- Connects the plus pole of one AA cell to the minus pole of its neighbour, at the end of a toy's battery box.
- Datum: the box's roof, midway between the cells. Cell axes are 7.35 mm to each side and 7.35 mm below.
- Slot in the end wall: 25.6 mm wide, 0.6 mm thick, 12 mm deep and open at the bottom. Lips 0.95 mm thick hold 0.8 mm of each side edge, and stand in front of the cells' rims.
- Roof: 1.3 mm thick, with a 3.6 x 0.9 mm hole above the slot's middle.
- Plus pole: its pip may stand only 1 mm proud of the cell.
- Minus pole: pressed by a soldered coil spring, 5.5 mm outside and 4.5 mm inside.
- Each cell presses with about 6 N. The peak current is 0.5 A.
- It must stay put when the cells are out, and not rust.
- Fitted by hand from below; 400,000 a year.

Steel strip is enough for half an ampere over 15 mm, and it solders and stamps well. I use 0.38 mm DC01 with nickel plating against rust.

The plate is 25.7 x 13 mm, 0.1 mm wider than its slot, so it grips as it is pushed up. A lug 3.2 mm wide passes through the roof and is folded over by hand. That holds the plate when the cells are out, with no screw or glue.

Two dimples are pressed at the cells' axes, 14.7 mm apart and 0.8 mm high. One reaches the plus pole's short pip. The other is 4.2 mm across at its foot and centres the spring, 4.5 mm inside, while it is soldered. The two dimples are the same, so the plate fits at either end of the box.

Dimples and outline come from one die, and the lug's fold is left for the bench.

The part in FreeCAD (millimetres):

```python
"""Bridge contact, as fitted. The origin is on the underside of the box's roof, at the end wall; Y points up, and Z into the box."""

import math
import FreeCAD as App
import Part
from FreeCAD import Vector

WALL = 1.3
CELL_PITCH = 14.7
CONTACT_T, CONTACT_W, CONTACT_H, CONTACT_R, LUG_W, LUG_H = 0.38, 11, 13, 0.8, 3.2, 5.4
LUG_BEND_R, LUG_CLEAR = 0.2, 0.1  # each lug is folded over the top of the battery box
DIMPLE_D, DIMPLE_H = 2.6, 0.8  # meets a plus pole's pip (1 high at least), or centres a spring
BAY_H = 14.7


def dimple(x, z):
    return Part.makeCone(DIMPLE_D / 2 + DIMPLE_H, DIMPLE_D / 2, DIMPLE_H, Vector(x, -BAY_H / 2, z))


def folded_lug():
    root = WALL + LUG_CLEAR - LUG_BEND_R
    allowance = math.pi / 2 * (LUG_BEND_R + CONTACT_T / 2)
    tip = -LUG_BEND_R - (LUG_H - root - allowance)
    x = -LUG_W / 2
    inner, outer = LUG_BEND_R, LUG_BEND_R + CONTACT_T

    def on_bend(radius, angle):
        a = math.radians(angle)
        return Vector(x, root + radius * math.cos(a), -LUG_BEND_R + radius * math.sin(a))

    # side profile, from the bend down to the tip, and back round the bend to the plate's top edge
    folded = Part.makePolygon([on_bend(outer, 0), Vector(x, root + outer, tip),
                               Vector(x, root + inner, tip), on_bend(inner, 0)])
    inner_bend = Part.Arc(on_bend(inner, 0), on_bend(inner, 45), on_bend(inner, 90)).toShape()
    upright = Part.makePolygon([on_bend(inner, 90), Vector(x, 0, 0),
                                Vector(x, 0, CONTACT_T), on_bend(outer, 90)])
    outer_bend = Part.Arc(on_bend(outer, 90), on_bend(outer, 45), on_bend(outer, 0)).toShape()
    profile = Part.Wire(folded.Edges + [inner_bend] + upright.Edges + [outer_bend])
    lug = Part.Face(profile).extrude(Vector(LUG_W, 0, 0))
    corners = [e for e in lug.Edges
               if abs(e.CenterOfMass.z - tip) < 0.01 and abs(abs(e.CenterOfMass.x) - LUG_W / 2) < 0.01]
    return lug.makeFillet(CONTACT_R, corners)


def contact(width, dimples):
    """A dimpled plate. Its lug goes through the roof of the battery box, and is then folded over the box's end wall."""
    plate = Part.makeBox(width, CONTACT_H, CONTACT_T, Vector(-width / 2, -CONTACT_H, 0))
    plate = plate.makeFillet(CONTACT_R, [e for e in plate.Edges if e.BoundBox.ZLength > CONTACT_T / 2])
    plate = plate.fuse(folded_lug()).removeSplitter()
    corners = [e for e in plate.Edges
               if abs(e.CenterOfMass.y) < 0.01 and abs(abs(e.CenterOfMass.x) - LUG_W / 2) < 0.01]
    plate = plate.makeFillet(CONTACT_R / 2, corners)
    for x in dimples:
        plate = plate.fuse(dimple(x, CONTACT_T)).cut(dimple(x, 0))
    return plate.removeSplitter()


result = contact(CELL_PITCH + CONTACT_W, (-CELL_PITCH / 2, CELL_PITCH / 2))
Part.show(result)
```
